Three servo amplifiers stand side by side on a robot's 6 mm steel floor and lose their heat through their bases. Each base is 68 × 106 mm, at 72 mm pitch, with two M4 screws 94 mm apart on its centreline that reach into threads in the floor. The amplifiers rarely work equally hard; take 20 W from one at full current while its neighbour idles. Design what lies between them and the floor to share this heat. Pillars leave 226 mm across, and a wall and the motor brakes' levers leave 120 mm the other way. One per robot, 150 a year.

The steel floor alone spreads heat poorly. From one amplifier to the next it resists 0.072 / (50 × 0.112 × 0.006) = 2.1 K/W. An 8 mm plate of 6061 resists 0.072 / (167 × 0.112 × 0.008) = 0.5 K/W. If half of the 20 W flows to the idle neighbour, the difference is 5 K instead of 21. I make the plate 216 × 112 mm, which covers all three bases with a few millimetres to spare and stays about 5 mm clear of the pillars. It is laser-cut from plate with 4 mm corner radii. Six 4.5 mm holes are drilled through, so the amplifiers' own screws clamp the plate to the floor and it needs no fixings of its own. The aluminium stays bare, because paint would only add resistance at both faces.

CAD program (build123d, mm):

```python
"""Heat spreader."""

from build123d import *

SPREADER, SPREADER_Y = (216, 112, 8), 152
AMPLIFIER_X = (72, -72, 0)
AMPLIFIER_SCREWS = [(0, -47), (0, 47)]
CLEAR = {3: 3.4, 4: 4.5, 5: 5.5, 6: 6.6, 8: 9}


def shifted(origins, points):
    return [(a + x, b + y) for a, b in origins for x, y in points]


def holes(points, d):
    """Round holes in the open sketch."""
    with Locations(*points):
        Circle(d / 2, mode=Mode.SUBTRACT)


AMPLIFIER_HOLES = shifted([(x, SPREADER_Y) for x in AMPLIFIER_X], AMPLIFIER_SCREWS)

with BuildPart() as spreader:
    with BuildSketch():
        RectangleRounded(*SPREADER[:2], 4)
        holes(shifted([(0, -SPREADER_Y)], AMPLIFIER_HOLES), CLEAR[4])
    extrude(amount=SPREADER[2])

result = spreader.part
```
